A robot's low front camera sits in a recess where the 2 mm skirt meets the 2 mm cover on top, and this piece lines the recess and holds the camera. The datum is the skirt's outer face at the cover's upper face, on the centreline. The opening in the skirt is 140 wide at the top and 120 wide at 23 below; the one in the cover reaches 16 back. The camera must look forwards and 35 degrees up. Its body is 76 x 17 with round ends and 10 deep, with ears behind for 2.2 mm tapping screws 44 either side of its middle.

Two M3 studs hang from the cover, 84 either side of centre and 13 back. There is room to 26 back and 36 down. It sees knocks and dust only, and we build 300 a year.

Two sloping openings, a tilted seat and hidden screw holes would need a mould with slides, which 300 a year hardly repays. I have it sintered from PA12 powder and painted.

The recess has one flat face, leaning back 35 degrees, so the camera looks square out of it. The side walls flare with the skirt's opening. Behind that face the wall is 10 thick, as deep as the camera's body, so the window ends flush and the camera's ears lie flat on the back. The slot for it is 76.6 x 17.6, 0.3 of play all round. The pilot holes are 1.7 wide and 6 deep, so 4 mm of wall stays closed in front of them.

The body is 150 wide and overlaps the skirt's opening by at least 5 at the sides and by 5 below, which closes the view into the hood. The skirt's own cut edge stays in sight, so it must be dressed and painted. Two ears 3 thick reach out to the studs. It goes 24 back and 28 down, within the room given.

The model, in CadQuery:

```python
"""Camera bezel. Lies behind the skirt and under the front cover, and lines the camera's recess.

Built in its place on the robot, with the front at -y and z up: the brief's datum is at (0, -LENGTH / 2, HOOD_TOP).
"""

import math
import cadquery as cq

LENGTH = 985
SIDES = (1, -1)  # right (+x), then left
HOOD_TOP = 190
SHEET = 2
SCOOP_W, SCOOP_FLARE, SCOOP_H, SCOOP_TILT = 120, 10, 23, 35  # recess of the low camera
SCOOP_BACK = SCOOP_H * math.tan(math.radians(SCOOP_TILT))
SCOOP_STUDS = [(s * 84, -LENGTH / 2 + 13) for s in SIDES]
RAIL_TOP = HOOD_TOP - SHEET
CAMERA_W, CAMERA_H = 76, 17
CAMERA_DEPTH = 10
CAMERA_SCREW_X = 44
CAMERA_PILOT = (1.7, 6)
TILT = math.radians(SCOOP_TILT)
FACET = cq.Plane((0, -LENGTH / 2, HOOD_TOP - SCOOP_H), (1, 0, 0), (0, -math.cos(TILT), math.sin(TILT)))
LOW_CAMERA = cq.Plane(FACET.toWorldCoords((0, 14.5, 0)), FACET.xDir, FACET.zDir)
CLEAR = {3: 3.4, 4: 4.5, 5: 5.5, 6: 6.6, 8: 9, 10: 11}


front, low = SHEET - LENGTH / 2, HOOD_TOP - SCOOP_H

# the sloping back lies CAMERA_DEPTH behind the facet
back_y = -LENGTH / 2 + CAMERA_DEPTH / math.cos(TILT) - 5 * math.tan(TILT)
back_z = low - 5 + (front + 22 - back_y) / math.tan(TILT)
bezel = (
    cq.Workplane("YZ")
    .polyline([(front, low - 5), (back_y, low - 5), (front + 22, back_z), (front + 22, RAIL_TOP), (front, RAIL_TOP)])
    .close()
    .extrude(SCOOP_W / 2 + SCOOP_FLARE + 5, both=True)
)

# ears for the studs
ears = cq.Workplane("XY", origin=(0, front + 11, RAIL_TOP - 3)).box(
    2 * SCOOP_STUDS[0][0] + 14, 22, 3, centered=(True, True, False)
)
bezel = bezel.union(ears)

# recess
rim, root, inner = (SCOOP_W / 2 + SCOOP_FLARE, -LENGTH / 2, HOOD_TOP), (SCOOP_W / 2, -LENGTH / 2, low), (SCOOP_W / 2, SCOOP_BACK - LENGTH / 2, HOOD_TOP)
ends = [
    cq.Wire.makePolygon([cq.Vector(s * x, y, z) for x, y, z in (rim, root, inner)], close=True)
    for s in SIDES
]
bezel = bezel.cut(cq.Workplane(obj=cq.Solid.makeLoft(ends, True)))

# camera opening
bezel = bezel.cut(
    cq.Workplane(LOW_CAMERA).slot2D(CAMERA_W + 0.6, CAMERA_H + 0.6).extrude(-2 * CAMERA_DEPTH)
)

# camera screws, from behind
pilot_d, pilot_depth = CAMERA_PILOT
bezel = bezel.cut(
    cq.Workplane(LOW_CAMERA)
    .workplane(offset=-CAMERA_DEPTH)
    .pushPoints([(s * CAMERA_SCREW_X, 0) for s in SIDES])
    .circle(pilot_d / 2)
    .extrude(pilot_depth)
)

# stud holes
bezel = bezel.cut(
    cq.Workplane("XY", origin=(0, 0, RAIL_TOP))
    .pushPoints(SCOOP_STUDS)
    .circle(CLEAR[3] / 2)
    .extrude(-3)
)

result = bezel
```
